- Large wheel of the first gear stage in a robot's base joint. It drives a hollow reducer input.
- Datum: the top face of the input's flange, 180 across, with six M8 threads on a circle of 160 and a pilot 130 across and 6 high.
- Driving pinion: 24 teeth, module 2.5, 20°, its axis 165 away; its teeth stand from 0 to 32 above the datum.
- The wheel turns 4.5 times slower than the pinion, at up to 610 rpm.
- Pinion torque: 24 N m rated, 65 N m peak, reversing.
- Room: a cast ceiling 36 above the datum, and a wall at a radius of 150.
- Runs in gear oil. 100 a year.

The ratio and the centre distance fix 108 teeth, 275 over the tips, which stay 12 clear of the wall. The teeth take shock and reversal, so the wheel is 16MnCr5, turned, hobbed and case-hardened.

A peak of 65 N m at the pinion's 30 mm radius is 2.2 kN on a tooth. Over a width of 30 the root stress is about 2,170 / (30 × 2.5 × 0.44) = 66 MPa. The pinion's teeth overlap this width by 2.

The bore of 130.05 centres the wheel on the pilot, and six screws clamp it by friction. Above them a recess 180 across and 9 deep takes the 8 mm screw heads below the wheel's face, so nothing stands up toward the ceiling, which is only 6 away. The wheel is still 21 thick under the heads.

The model, in FreeCAD:

```python
"""Centre gear."""

import math

import FreeCAD as App
import Part
from FreeCAD import Vector

CLEAR = {3: 3.4, 4: 4.5, 5: 5.5, 6: 6.6, 8: 9, 10: 11, 12: 13.5, 16: 17.5, 20: 22, 24: 26}
PLAY = 0.05  # of a pilot in its bore, on the diameter
A1_SPUR = dict(module=2.5, wheel=108, wide=30, pilot=130, pcd=160, n=6)
Z = Vector(0, 0, 1)


def polar(r, angle, z=0):
    return Vector(r * math.cos(math.radians(angle)), r * math.sin(math.radians(angle)), z)


def ring_of(pcd, n, first=0, z=0):
    return [polar(pcd / 2, first + 360 * k / n, z) for k in range(n)]


def spur_outline(module, teeth, z, backlash=0.08, addendum=1):
    """Involute teeth of 20 degrees, the first on +x; backlash and addendum are in modules.

    The root circle has to lie outside the base circle."""
    pitch, angle = module * teeth / 2, math.radians(20)
    base, tip, root = pitch * math.cos(angle), pitch + addendum * module, pitch - 1.25 * module

    def involute(a):
        return math.tan(a) - a

    def half(r):
        return math.degrees((math.pi / 2 - backlash) / teeth + involute(angle) - involute(math.acos(base / r)))

    radii = (root, (root + tip) / 2, tip)
    edges = []
    for k in range(teeth):
        mid = 360 * k / teeth
        rise = [polar(r, mid - half(r), z) for r in radii]
        fall = [polar(r, mid + half(r), z) for r in radii[::-1]]
        following = polar(root, mid + 360 / teeth - half(root), z)
        edges += [
            Part.Arc(*rise).toShape(),
            Part.LineSegment(rise[-1], fall[0]).toShape(),
            Part.Arc(*fall).toShape(),
            Part.LineSegment(fall[-1], following).toShape(),
        ]
    return Part.Face(Part.Wire(edges))


def spun(points):
    """The solid that the section (r, z) gives round the z axis."""
    corners = [Vector(r, 0, z) for r, z in points]
    return Part.Face(Part.makePolygon(corners + corners[:1])).revolve(Vector(0, 0, 0), Z, 360)


gear = A1_SPUR
wide = gear["wide"]
floor = wide - 9  # of the recess
tip = gear["module"] * (gear["wheel"] + 2) / 2
bore = (gear["pilot"] + PLAY) / 2
recess = (gear["pcd"] + 20) / 2

# The turned body, with its outer corners broken 0.5; the rim stands 0.5 over the tips of the teeth
wheel = spun([
    (tip - 0.5, 0),
    (tip + 0.5, 1),
    (tip + 0.5, wide - 1),
    (tip - 0.5, wide),
    (recess + 0.5, wide),
    (recess, wide - 0.5),
    (recess, floor),
    (bore + 0.5, floor),
    (bore, floor - 0.5),
    (bore, 0.5),
    (bore + 0.5, 0),
])
# The seam of the turned faces goes into a tooth gap
wheel = wheel.rotated(Vector(0, 0, 0), Z, 180 / gear["wheel"])

# Screw holes through the web
holes = [Part.makeCylinder(CLEAR[8] / 2, floor + 2, p) for p in ring_of(gear["pcd"], gear["n"], z=-1)]
wheel = wheel.cut(holes)

# Teeth
teeth = spur_outline(gear["module"], gear["wheel"], -1).extrude(Z * (wide + 2))
wheel = wheel.common(teeth)

result = wheel
Part.show(result)
```
